400 a year: the feet that give a small indoor robot's wheels their grip.

Each wheel is a 1.5 mm aluminium disc of 56.5 mm radius. Every 18 degrees its rim has a notch 14.5 mm long with a flat floor at 54.5 mm from the axle. One tread sits in each notch, and the wheel must run at 61.5 mm radius. The axle is tilted 17 degrees, so the tread meets the floor on one edge.

A wheel carries about 2 N and pushes with up to 1.3 N. Students may press sideways on a tread with 40 N. The tread must stay in place while it is being fitted and must be replaceable singly. There is no budget for a mould.

With no mould allowed, I want one constant section that can be sawn to length. Slit EPDM edge profile gives that: 10 mm wide, 12 mm high, cut into 15 mm pieces.

The slit is 5 mm deep and its bottom rests on the notch floor at 54.5 mm. The remaining 7 mm of rubber brings the running radius to 61.5 mm. A piece 15 mm long in a 14.5 mm notch is squeezed endways, which holds its place and takes the drive.

The slit opens 2.3 mm wide to find the disc, then narrows to lips 1.1 mm apart that pinch the 1.5 mm sheet. Behind them it is 1.7 mm wide, leaving 0.1 mm a side for adhesive. The lips hold the tread while that cures; its grip at 40 N is to be tested.

The section's corners are rounded to 2.5 mm, so the tilted wheel runs on a curve and not on a sharp edge.

CAD program (build123d, mm):

```python
"""Tread. A length of rubber edge profile, drawn free. Its slit faces -z: a flared mouth, two lips that pinch the disc, and behind them room for the glue.
z = 0 is the tread's inner face, 49.5 from the wheel's axle; +z points away from the axle."""

from build123d import *

disc_t = 1.5
tread_l = 15
tread_w = 10
tread_h = 12
tread_corner = 2.5
tread_r = 49.5
notch_r = 54.5
slit_mouth, slit_pinch, slit_flare, slit_lip, bond_line = 2.3, 1.1, 0.8, 0.8, 0.1  # the lips still pinch with the profile 0.2 off


def mirrored(*half):
    """An outline from its corners on the side of +x."""
    return [*half, *[(-x, y) for x, y in reversed(half)]]


room, lip_end = disc_t + 2 * bond_line, slit_flare + slit_lip
with BuildPart() as tread:
    with BuildSketch(Plane.YZ):
        RectangleRounded(tread_w, tread_h, tread_corner, align=(Align.CENTER, Align.MIN))
        Polygon(*mirrored((slit_mouth / 2, 0), (slit_pinch / 2, slit_flare), (slit_pinch / 2, lip_end), (room / 2, lip_end + (room - slit_pinch) / 2),
                          (room / 2, notch_r - tread_r)), align=None, mode=Mode.SUBTRACT)
    extrude(amount=tread_l / 2, both=True)

result = tread.part
```
